This hollow shaft carries the magnets of a small servo motor and drives a strain-wave gear at up to 6,000 rpm and 140 mN·m, while a separate 8 mm tube turns inside it. From its rear end: a code disc's hub with an 11 mm bore up to 4.2, ball bearings 12 x 18 x 4 at 9.6 and 21.9, a magnet ring of 16 mm bore at 13.9 to 20.9, a 12 mm seal lip at 28.5, and the gear's wave generator with an 11 H6 bore at 29.7 to 34.1, pressed on with up to 1 kN. Disc hub, magnets and wave generator have flats 5.2, 7.7 and 5.2 from the axis that must line up, since the first two set the motor's commutation and the third sets where the encoder's index pulse falls in the output's turn; 800 shafts a year are required.

The magnets go on from the rear and the front bearing from the front, so the shaft is highest in the middle: a collar 17.5 across and 0.6 thick stops the magnets, and shoulders of 13.4 stop both bearings' inner rings.

It is turned from C45, which can be induction hardened just at the seal track. The track is 11.95 across, below the 12.002 journal, so the front bearing slides over it without scratching it. Journals, track and gear seat are ground in one holding.

The bore of 8.6 clears the tube by 0.3 all round. At the rear flat the wall is 0.9; pressing with 1 kN against the rear end gives 1,000 / 26.5 = 38 MPa on its chamfered end face. The gear seat is 11.025 for a press fit, with its flat to drive. All three flats are milled in line, so no angle needs setting by eye.

CAD program (CadQuery, mm):

```python
"""Rotor shaft, built along +z from its rear end.

LENGTH and the names that end in _X are measured from the rear face of the whole module, 23.6 behind that end.
"""

import cadquery as cq

LENGTH = 70.5
BREAK = 0.3
LEAD = 0.4
SLIP = 0.02
GLUE = 0.04
BEARING_FIT, PRESS = 0.002, 0.025  # on the shaft's diameter: j5 journal, seat in the wave generator's H6 bore
RECESS_DEPTH = 1
HUB_WEB = 1.5
TUBE_FLANGE_T = 1.5
FLAT_DEPTH = 0.3  # of the flats that clock magnets, code disc and wave generator
CUP_L = 13.2
CUP_BOSS_X = LENGTH - RECESS_DEPTH - TUBE_FLANGE_T - HUB_WEB
CUP_X = CUP_BOSS_X - CUP_L
WAVE_SEAT_L = 4.4
STACK_L = 7
STACK_X = 37.5
MAGNET_BORE = 16
JOURNAL_D = 12
BEARING_W = 4
ABUTMENT_D = 13.4  # what meets the inner rings
REAR_BEARING_X, FRONT_BEARING_X = 33.2, 45.5
SEAL_TRACK_D = 11.95
SHAFT_X, SHAFT_END_D, SHAFT_BORE, COLLAR_D, COLLAR_T = 23.6, 11, 8.6, 17.5, 0.6
SHAFT_END_X = CUP_X + WAVE_SEAT_L
SHAFT_L = SHAFT_END_X - SHAFT_X
DISC_HUB_X = 23.4
DISC_HUB_L = 4.4


def flat_cutter(flat, start, end):
    """What is milled off a shaft at y = flat, from z = start to end."""
    return cq.Workplane("XY", origin=(0, flat, start)).box(MAGNET_BORE, 1, end - start, centered=(True, False, False))


END_R, JOURNAL_R, MAGNET_R = (SHAFT_END_D - SLIP) / 2, (JOURNAL_D + BEARING_FIT) / 2, (MAGNET_BORE - GLUE) / 2
WAVE_SEAT_R, SEAL_TRACK_R = (SHAFT_END_D + PRESS) / 2, SEAL_TRACK_D / 2
SEAL_TRACK_X = FRONT_BEARING_X + BEARING_W + 0.5
SHAFT_TAIL = [(r, x - SHAFT_X) for r, x in (  # from the rear end to the magnets' collar
    (END_R - BREAK, SHAFT_X), (END_R, SHAFT_X + BREAK), (END_R, DISC_HUB_X + DISC_HUB_L), (JOURNAL_R - 0.2, DISC_HUB_X + DISC_HUB_L),
    (JOURNAL_R, DISC_HUB_X + DISC_HUB_L + LEAD), (JOURNAL_R, REAR_BEARING_X + BEARING_W), (ABUTMENT_D / 2, REAR_BEARING_X + BEARING_W),
    (ABUTMENT_D / 2, STACK_X), (MAGNET_R - BREAK, STACK_X), (MAGNET_R, STACK_X + BREAK), (MAGNET_R, STACK_X + STACK_L), (COLLAR_D / 2, STACK_X + STACK_L))]
SHAFT_NOSE = [(r, x - SHAFT_X) for r, x in (  # from the front end to the collar
    (WAVE_SEAT_R - BREAK, SHAFT_END_X), (WAVE_SEAT_R, SHAFT_END_X - BREAK), (WAVE_SEAT_R, CUP_X), (SEAL_TRACK_R - 0.2, CUP_X), (SEAL_TRACK_R, CUP_X - 0.5),
    (SEAL_TRACK_R, SEAL_TRACK_X), (JOURNAL_R, SEAL_TRACK_X - BREAK), (JOURNAL_R, FRONT_BEARING_X), (ABUTMENT_D / 2, FRONT_BEARING_X),
    (ABUTMENT_D / 2, STACK_X + STACK_L + COLLAR_T), (COLLAR_D / 2, STACK_X + STACK_L + COLLAR_T))]
FLAT_R, MAGNET_FLAT_R = (d / 2 - FLAT_DEPTH for d in (SHAFT_END_D, MAGNET_BORE))
SHAFT_FLATS = [
    (FLAT_R - SLIP / 2, 0, DISC_HUB_X + DISC_HUB_L - SHAFT_X), (MAGNET_FLAT_R - GLUE / 2, STACK_X - SHAFT_X, STACK_X + STACK_L - SHAFT_X),
    (FLAT_R, SHAFT_L - WAVE_SEAT_L, SHAFT_L)]

shaft = (
    cq.Workplane("XZ")
    .polyline([(SHAFT_BORE / 2, 0), *SHAFT_TAIL, *SHAFT_NOSE[::-1], (SHAFT_BORE / 2, SHAFT_L)])
    .close()
    .revolve(360, (0, 0), (0, 1))
)
for flat in SHAFT_FLATS:
    shaft = shaft.cut(flat_cutter(*flat))

result = shaft
```
